The turning output of a flat outer-rotor motor: it carries a machine's dial on one side and the magnets inside. Heights count from the output end.

- Dial: 150 H7 recess, 6 mm deep; six M5 screws on a 160 mm circle from 0°; a 5 mm pin at 80 mm radius, 90°.
- Magnets: 24 arcs, 16.5 mm wide inside and 3 mm thick, bonded in; 156.9 mm across outside, from 17.5 to 31.5 mm high; 1.1 T in the gap.
- A plastic ring that spaces them lies below, 151 to 154.2 mm across and 2.2 mm high, with a 3.8 mm key at 37.5°, 4.3 mm deep.
- Hollow shaft: 48 mm pilot, 3 mm long; flange at 8 mm height; six M4 on a 56 mm circle from 0°; 3 mm pin at 27.5 mm radius, 17.5°.
- Fixed screw heads reach down to 7.45 mm at 44 to 50 mm radius.
- 38 mm clear bore; 800 N thrust, 40 N m tilt, 240 rpm.

One piece must be structure and magnetic return path, so it is steel: C45, forged as a pierced cup, which saves turning out a deep hollow, then turned, drilled and nickel plated.

The skirt is 170 mm outside and 157 mm inside. Half a magnet's flux, 1.1 T × 16.5 × 14 / 2 = 127 µWb, passes 6.5 x 14 mm² of steel at 1.4 T, short of saturation. The magnets stand on a shoulder at 17.5 mm.

The floor is 8 mm thick at the hub, for the M4 threads. Between hub and rim it is hollowed to 5 mm, which leaves 2.45 mm under the fixed screw heads.

The dial's M5 threads run 10 mm deep into the rim, close to the step for the plastic ring. That step's wall leans in by 18°, so about 0.85 mm of steel remains beside the holes. A 150 h7 spigot, 5 mm high, centres the dial, and the bore is 42 mm.

The model, in CadQuery:

```python
"""Drum. The output: an upturned cup that is also the magnets' back iron."""

from math import cos, radians, sin, tan
import cadquery as cq

LEAD_IN = 0.5  # chamfer on seats, bores and spigots
DRAW = 0.4  # room under the shaft's pilot, so that its flange seats first
PITCH = {2.5: 0.45, 3: 0.5, 4: 0.7, 5: 0.8}  # ISO metric coarse
DRUM_D, DRUM_H, DRUM_BORE = 170, 31.5, 42
SPIGOT_D, SPIGOT_H = 150, 5  # 150 h7 centres the dial
OUTPUT_PCD, OUTPUT_HOLES, OUTPUT_M, OUTPUT_THREAD = 160, 6, 5, 10  # the dial's six M5
OUTPUT_DOWEL_D, OUTPUT_DOWEL_DEPTH, OUTPUT_DOWEL_ANGLE = 5, 7, 90  # 5 H7 for an ISO 2338 pin
DRUM_FLOOR, RIM_BORE, RIM_CORNER = 8, 151, 3
CAGE_SEAT_D, CAGE_SEAT, CAGE_TAPER = 154.8, 2.4, 18  # step that takes the magnet cage; its wall leans in, clear of the dial's holes
CAGE_KEY_D, CAGE_KEY_DEPTH, CAGE_KEY_ANGLE = 4, 4.5, 37.5  # notch that clocks it
WEB_T, WEB_D0, WEB_D1 = 5, 80, 140  # forged hollow in the floor
WEB_CORNER = 4
SKIRT_BORE = 157
PILOT_D, PILOT_H = 48, 3
HUB_PCD, HUB_SCREWS = 56, 6  # the hollow shaft's M4 screws
HUB_THREAD = 5.1
HUB_DOWEL_D = 3
HUB_DOWEL_DEPTH = 4.5
HUB_DOWEL_R, HUB_DOWEL_ANGLE = 27.5, 17.5  # the pin that clocks the hollow shaft
DOWEL_GRIP = 0.02  # the shaft pin's hole is so much under size, for a press fit
STACK_Z = 17.5


def polar(r, angle, *z):
    return (r * cos(radians(angle)), r * sin(radians(angle)), *z)


def bolt_circle(pcd, count, start=0):
    return [polar(pcd / 2, start + k * 360 / count) for k in range(count)]


def drilled_depth(m, thread):
    """Depth to which the tap drill's full diameter goes for a blind thread."""
    return round(thread + 1.6 * PITCH[m], 1)


def turned(points):
    """A polygon of (radius, z) points, revolved about Z."""
    return cq.Workplane("XZ").polyline(points).close().revolve(360, (0, 0, 0), (0, 1, 0))


def blind_hole(d, depth, drill, drill_depth):
    """A tapped or reamed hole down from z = 0, with the rest of its drilled hole and the drill's point."""
    return turned([(0, 0), (d / 2, 0), (d / 2, -depth), (drill / 2, -depth), (drill / 2, -drill_depth),
                   (0, -drill_depth - drill / 2 * tan(radians(20)))])


def tapped(m, thread):
    return blind_hole(m, thread, m - PITCH[m], drilled_depth(m, thread))


def reamed(d, depth):
    return blind_hole(d, depth, d - 0.2, depth + 0.8)


def facing_up(hole, points, z):
    """Copies of a hole that open upwards at this height."""
    return cq.Workplane("XY", origin=(0, 0, z)).pushPoints(points).eachpoint(hole, True)


def facing_down(hole, points, z):
    """Copies of a hole that open downwards at this height."""
    return facing_up(hole.mirror("XY"), points, z)


HUB_DOWEL = polar(HUB_DOWEL_R, HUB_DOWEL_ANGLE)


def drum_outside():
    """From the output face to the skirt's edge."""
    s, r, c = SPIGOT_D / 2 - 0.01, DRUM_D / 2, LEAD_IN  # middle of h7
    return [(s - c, 0), (s, c), (s, SPIGOT_H), (r - c, SPIGOT_H), (r, SPIGOT_H + c), (r, DRUM_H - c), (r - c, DRUM_H)]


def drum_inside():
    """From the skirt's edge to the output face."""
    skirt, rim, pilot, bore, c = SKIRT_BORE / 2, RIM_BORE / 2, PILOT_D / 2, DRUM_BORE / 2, LEAD_IN
    step, cage, lean = DRUM_FLOOR - PILOT_H - DRAW, CAGE_SEAT_D / 2, CAGE_SEAT * tan(radians(CAGE_TAPER))
    return [(skirt + c, DRUM_H), (skirt, DRUM_H - c), (skirt, STACK_Z), (cage, STACK_Z), (cage - lean, STACK_Z - CAGE_SEAT), (rim, STACK_Z - CAGE_SEAT),
            (rim, DRUM_FLOOR + RIM_CORNER), (rim - RIM_CORNER, DRUM_FLOOR),
            (pilot + c, DRUM_FLOOR), (pilot, DRUM_FLOOR - c), (pilot, step), (bore, step), (bore, c), (bore + c, 0)]


def web_section(top):
    """The forged hollow, with flanks at 45 degrees up to this height."""
    a, b, deep, over = WEB_D0 / 2, WEB_D1 / 2, DRUM_FLOOR - WEB_T, top - DRUM_FLOOR
    return [(b + over, top), (b - deep, WEB_T), (a + deep, WEB_T), (a - over, top)]


dial_hole, dial_dowel = tapped(OUTPUT_M, OUTPUT_THREAD), reamed(OUTPUT_DOWEL_D, OUTPUT_DOWEL_DEPTH)
hub_hole, hub_dowel = tapped(4, HUB_THREAD), reamed(HUB_DOWEL_D - DOWEL_GRIP, HUB_DOWEL_DEPTH)
web = turned(web_section(DRUM_FLOOR + 1)).faces("<Z").edges().fillet(WEB_CORNER)
cage_key = (
    cq.Workplane("XY", origin=polar(RIM_BORE / 2, CAGE_KEY_ANGLE, STACK_Z))
    .circle(CAGE_KEY_D / 2)
    .extrude(-CAGE_KEY_DEPTH)
)

result = (
    turned(drum_outside() + drum_inside())
    .cut(web)
    .cut(facing_down(dial_hole, bolt_circle(OUTPUT_PCD, OUTPUT_HOLES), SPIGOT_H))
    .cut(facing_down(dial_dowel, [polar(OUTPUT_PCD / 2, OUTPUT_DOWEL_ANGLE)], SPIGOT_H))
    .cut(facing_up(hub_hole, bolt_circle(HUB_PCD, HUB_SCREWS), DRUM_FLOOR))
    .cut(facing_up(hub_dowel, [HUB_DOWEL], DRUM_FLOOR))
    .cut(cage_key)
)
```
